- Job: close the notch through which a motor lead leaves the cutter's well in a robotic mower, so that damp air in the well stays out of the electronics.
- Notch: in a plastic wall 2.6 mm thick, open at the top. It is 11.0 mm wide at its floor, 12.2 mm at the wall's top edge, and 12 mm deep.
- Lead: round, 4.5 mm, rubber sheath. It crosses the wall 6 mm above the notch's floor and arrives with its plug already fitted.
- Above: a soft foam ring presses down on the wall's top edge and on whatever fills the notch.
- Motion: the motor moves 30 mm up and down, and the lead must not creep through the wall.
- Outdoor temperatures, some damp, no pressure.
- 60,000 a year.

The plug can't pass a 4.5 mm hole, so the lead has to enter from the side. That decides the shape: a flat plug with a hole and a slit from the hole to its top edge.

I cut it from 3 mm EPDM sheet on a steel-rule die. The outline follows the notch but is 0.6 mm wider all the way up: 11.6 mm at the bottom and 12.8 mm at the top. Pushed down into the tapering notch, it is squeezed sideways by about 5%, and this also presses the 0.2 mm slit shut. It is 12 mm high, so its top lies level with the wall and the foam ring seals across both.

The hole is 3.8 mm for the 4.5 mm lead. That 0.7 mm of grip seals round the sheath and holds the lead when the motor moves. The plug has no shoulders to keep it in the wall, so it is glued to the notch's flanks; otherwise the lead could drag it out. With no undercut and one thickness, it needs no mould.

CAD program (FreeCAD, mm):

```python
"""Lead seal. Fills the notch by which the cutting motor's lead leaves its well. The lead is pushed in by the slit, which the notch squeezes shut.

The origin is on the lead's axis, 6 mm above the notch's floor; y points up.
"""

import FreeCAD as App
import Part
from FreeCAD import Vector

GASKET_T = 3
LEAD_GRIP = 3.8
LEAD_SLIT = 0.2
LEAD_SEAL = ((-5.8, -6), (5.8, -6), (6.4, 6), (-6.4, 6))


def outline(corners):
    """The closed wire through corners (x, y)."""
    p = [Vector(x, y, 0) for x, y in corners]
    return Part.makePolygon(p + p[:1])


seal = Part.Face(outline(LEAD_SEAL)).extrude(Vector(0, 0, GASKET_T))
seal = seal.cut(Part.makeBox(LEAD_SLIT, 10, GASKET_T, Vector(-LEAD_SLIT / 2, 0, 0)))
seal = seal.cut(Part.makeCylinder(LEAD_GRIP / 2, GASKET_T))

result = seal
Part.show(result)
```
